- Keeps rain and dust out of a mower's battery box, between a flat steel hatch and the box's wall.
- Datum: centre of the opening, 444 × 170.3 mm with 10 mm corners. The sealing land round it is 16 mm wide.
- With the screws tight, hatch and wall are 2.5 mm apart, set by standoffs.
- The standoffs, 7.1 mm across, pass through the seal at (±230, ±93.2), (±76.7, ±93.2) and (±230, 0).
- The hatch is 1.9 mm sheet and must not bow between screws up to 153 mm apart.
- It is opened for battery service and must seal again.
- One per machine, 800 machines a year.

Thin sheet can't press hard between distant screws, so the seal has to be soft. Closed-cell foam closes at low pressure and doesn't soak up water.

At 3.5 mm thick it is squeezed by 29% in the 2.5 mm gap. That leaves it room to follow a land that isn't quite flat after welding.

It is one frame without joints, cut from sheet on a steel-rule die, and it covers the full 16 mm land. Holes of 7.5 mm clear the standoffs by 0.2 mm all round. The least foam beside a hole is 3.4 mm, at the rounded outer corners.

The model, in build123d:

```python
"""Hatch gasket."""

from build123d import *

MEDIUM = 2.66
BOX_FLOOR = 224
FLOOR_Z = BOX_FLOOR + MEDIUM
HATCH_HALF, HATCH_TOP, HATCH_LAP, HATCH_CORNER = 222, 397, 16, 10  # the opening, and the land round it
HATCH_Z, HATCH_HEIGHT = (HATCH_TOP + FLOOR_Z) / 2, HATCH_TOP - FLOOR_Z
HATCH_SCREWS = [(u * (HATCH_HALF + HATCH_LAP / 2) / 3, HATCH_Z + v * (HATCH_HEIGHT + HATCH_LAP) / 2) for v in (-1, 0, 1) for u in (-3, -1, 1, 3) if v or abs(u) == 3]
GASKET = 3.5
GASKET_HOLE = 7.5


def hatch_land(hole):
    """The land round the battery opening, with the holes of the hatch's screws; its y is the height above the ground."""
    with BuildSketch() as land:
        with Locations((0, HATCH_Z)):
            RectangleRounded(2 * (HATCH_HALF + HATCH_LAP), HATCH_HEIGHT + 2 * HATCH_LAP, HATCH_CORNER)
        with Locations(*HATCH_SCREWS):
            Circle(hole / 2, mode=Mode.SUBTRACT)
    return land.sketch


with BuildPart() as gasket:  # closed-cell foam
    with BuildSketch():
        add(hatch_land(GASKET_HOLE))
        with Locations((0, HATCH_Z)):
            RectangleRounded(2 * HATCH_HALF, HATCH_HEIGHT, HATCH_CORNER, mode=Mode.SUBTRACT)
    extrude(amount=GASKET)

result = gasket.part
```
